This part joins a robot's wheel drive to the end of its axle tube. The datum is the wheel's axis.

- Tube: steel, 60 mm square, 2 mm wall, 4 mm corner radii, centred 20 mm below the axis; joined for good.
- Drive: its housing has a recess of 114.3 mm diameter, 2 mm deep, which must be centred. Five M6 threads lie on an 88 mm circle, at −20, 35, 90, 145 and 200 degrees from horizontal. The screws go in from the tube's side.
- Two cables with plugs up to 25 mm across pass from the drive into the tube.
- Any water in the housing's 76 mm room must run out into the tube.
- Load: 2.1 kN upward, 80 mm outboard of the joint, and 70 N m about the axis.
- The welded axle is painted. 160 a year.

A disc of 114 mm fits the recess with 0.15 mm all round, so its laser-cut rim is the pilot and needs no turning. A coat of paint, about 0.08 mm thick, leaves 0.07. The same rim just contains the tube's lower corners, which reach 56.8 mm from the axis.

The bump makes 2,100 × 0.08 = 168 N m and opens the joint at the bottom. The disc's top edge stands 47 mm above the tube with nothing behind it, and is too soft to pivot on. The joint pivots near the tube's top wall, 25 mm above the two lowest screws, so each of these takes about 3,350 N. They stand 11.3 mm outside the tube's wall. In a 6 mm plate, with the load spread over 22.6 mm, that would bend the steel to about 280 MPa, and S235 yields at 235. The plate is therefore 8 mm thick, which brings the stress to about 160 MPa. The tube's designer is asked to end the tube 2 mm sooner at each end than a 6 mm plate would need, and the drive's designer to list screws 20 mm long instead of 16: they reach 12 mm into the housing's aluminium, whose threads are 14 mm deep, where the short ones would reach only 8.

The opening is 50 mm square with 8 mm corners. It passes the plugs and leaves a 3 mm ledge inside the tube's wall. Its lower edge is 45 mm below the axis and the room's floor is at 38, so water drains into the tube.

S235 welds to the tube and takes the same paint.

The model, in build123d:

```python
"""End plate."""

import math
from build123d import *

TYRE_D = 330
AXLE_Z = TYRE_D / 2
BEAM = 60
END_PLATE_D, END_PLATE_T = 114, 8  # at 6 thick, a bump would bend it beyond yield
SPINDLE_PCD = 88
FLOOR_Z = 175
BEAM_Z = FLOOR_Z - BEAM / 2
CLEAR = {3: 3.4, 4: 4.5, 5: 5.5, 6: 6.6, 8: 9}
CUT = Mode.SUBTRACT


def polar(pcd, angles):
    return [(pcd / 2 * math.cos(math.radians(a)), pcd / 2 * math.sin(math.radians(a))) for a in angles]


SPINDLE_SCREWS = polar(SPINDLE_PCD, range(-20, 201, 55))

with BuildPart() as plate:
    with BuildSketch():
        Circle(END_PLATE_D / 2)
        with Locations((0, BEAM_Z - AXLE_Z)):
            RectangleRounded(50, 50, 8, mode=CUT)  # the leads and their plugs pass into the beam
        with Locations(SPINDLE_SCREWS):
            Circle(CLEAR[6] / 2, mode=CUT)
    extrude(amount=END_PLATE_T)

result = plate.part
```
